Fingers and wrapping film must stay out of a robot's belt drive. Design one half of its guard; the other half meets it on the line between the wheel's and pinion's axes, 246.4 apart. It must go on with the belt fitted.

Heights are from the arm's face:
- Wheel: axle flange 60 across; pulley radius 59.8, from 3 to 29; tyre 216 across, from 31 up.
- Pinion: radius 31.3 up to 31, then a hub 30 across up to 40; encoder body from 50.
- Under the pinion: a plate of radius 43, 3 thick, with four nuts that stand 2 above it and reach 39.35 from its middle. Plate and pinion slide 3 either way, nearly along the line.
- Beyond the pinion: the tip of a fixed M5 screw, 46 from the pinion's axis and 18 up.
- M4 threads in the arm: 125 and 190 from the wheel's axis, 12 off the line.

It carries no load but knocks. 100 a year.

Foot, side wall, cover and collar in one thin piece would need a mould, and 100 a year doesn't pay for one. It is sintered in PA12 with 2 mm walls.

The inside follows the belt at radius 62.3 round the wheel's pulley, 2.5 clear of its flange, and 43 round the pinion, which leaves room for its travel: the nuts on the sliding plate come to 42.35. Outside, the wall passes the screw's tip with 1 to spare. The half stops 0.5 short of the centre line, so the two never jam.

The cover stands 34 above the arm. Toward the wheel it is cut back to 30, 1 mm under the tyre, and the wheel itself closes the guard. At the pinion a collar rises to 49 and hides the hub up to the encoder.

Round the sliding plate the foot is cut away to a height of 3.5. Two 4.5 holes in it take the screws, and 9 mm holes in the cover above let the heads and the key through.

CAD program (build123d, mm):

```python
"""Belt shell B."""

import math
from build123d import *

UNDER_TOP = (Align.CENTER, Align.CENTER, Align.MAX)
CLEAR = {3: 3.4, 4: 4.5, 5: 5.5, 6: 6.6, 8: 9}  # clearance holes, ISO 273
PLATE = 3
HEAVY = 8
BAY_Y = 318
SEAM = 1
ARM_IN = BAY_Y + PLATE
AXLE_Z = 108
TYRE_D = 216
WHEEL_Y = 363
ROCKER_IN = ARM_IN + 3
ROCKER_OUT = ROCKER_IN + HEAVY
AXLE_FLANGE = (60, 8)
BELT_PITCH = 8
BELT_LENGTH = 760
PITCH_LINE = 0.686
PINION_TEETH = 22
PULLEY_TEETH = 44
PINION_R, PULLEY_R = (n * BELT_PITCH / math.tau - PITCH_LINE for n in (PINION_TEETH, PULLEY_TEETH))
PINION_HUB = (30, 9)
BELT_RUN = BELT_LENGTH - (PINION_TEETH + PULLEY_TEETH) * BELT_PITCH / 2
CENTRES = (BELT_RUN + math.sqrt(BELT_RUN**2 - 8 * (PULLEY_R - PINION_R) ** 2)) / 4
MOTOR_Z = 140
MOTOR_X = -round(math.sqrt(CENTRES**2 - (MOTOR_Z - AXLE_Z) ** 2), 1)
TENSION = 6
TENSION_PLATE_R = 43
BELT_SPAN = math.hypot(MOTOR_X, MOTOR_Z - AXLE_Z)
SHELL_WALL, SHELL_R, SHELL_SCREW_X, SHELL_SCREW_Y = 2, (PULLEY_R + 7, 43), (-125, -190), 12
SHELL_RELIEF = 20  # from the pinion's axis to where the shell's wall comes down to the level of the arm's face
ENCODER_Y = 374
ENCODER_COLLAR = 8


def polar(r, degrees, x=0, y=0):
    return (x + r * math.cos(math.radians(degrees)), y + r * math.sin(math.radians(degrees)))


def holes(points, d):
    """Round holes in the sketch that is open."""
    with Locations(*points):
        Circle(d / 2, mode=Mode.SUBTRACT)


def bores(places, d, depth):
    """Holes from these places down their z, in the part that is open."""
    with Locations(*places):
        Cylinder(d / 2, depth, align=UNDER_TOP, mode=Mode.SUBTRACT)


def belt_run(large_r, small_r):
    """The outline round both pulleys at these radii: the wheel's is at the origin, the pinion along -x."""
    lap = math.degrees(math.acos((large_r - small_r) / BELT_SPAN))
    large = [polar(large_r, 180 + turn) for turn in (lap, 180, -lap)]
    small = [polar(small_r, 180 + turn, -BELT_SPAN) for turn in (-lap, 0, lap)]
    with BuildSketch() as run:
        with BuildLine():
            ThreePointArc(*large)
            Line(large[-1], small[0])
            ThreePointArc(*small)
            Line(small[-1], large[0])
        make_face()
    return run.sketch


hand = -1

width, collar, screws = WHEEL_Y + 1 + SHELL_WALL - ROCKER_OUT, PINION_HUB[0] + 10, [(x, hand * SHELL_SCREW_Y) for x in SHELL_SCREW_X]
with BuildPart() as part:
    with BuildSketch():
        add(belt_run(*(r + SHELL_WALL for r in SHELL_R)))
        holes([(0, 0)], AXLE_FLANGE[0] + 6)
        holes([(-BELT_SPAN, 0)], collar)
        holes(screws, CLEAR[4])
    extrude(amount=width)
    with BuildSketch(Plane((-BELT_SPAN, 0, width))):  # covers the pinion's hub up to the encoder
        Circle(collar / 2 + SHELL_WALL)
        Circle(collar / 2, mode=Mode.SUBTRACT)
    extrude(amount=ENCODER_Y + ENCODER_COLLAR - 1 - ROCKER_OUT - width)
    split(bisect_by=Plane((0, hand * SEAM / 2, 0), z_dir=(0, hand, 0)))
    with BuildSketch(Plane.XY.offset(SHELL_WALL)):
        add(belt_run(*SHELL_R))
    extrude(amount=width - 2 * SHELL_WALL, mode=Mode.SUBTRACT)
    with BuildSketch(Plane((-BELT_SPAN, 0, 0))):  # clears the tension plate, and ends the wall square
        Circle(TENSION_PLATE_R + (TENSION + 1) / 2)
        Rectangle(2 * SHELL_RELIEF, 2 * SHELL_R[0])
    extrude(amount=PLATE + 0.5, mode=Mode.SUBTRACT)
    bores([(x, y, width) for x, y in screws], 9, SHELL_WALL)
    bores([(0, 0, width)], TYRE_D + 8, SHELL_WALL + 2)

result = part.part
```
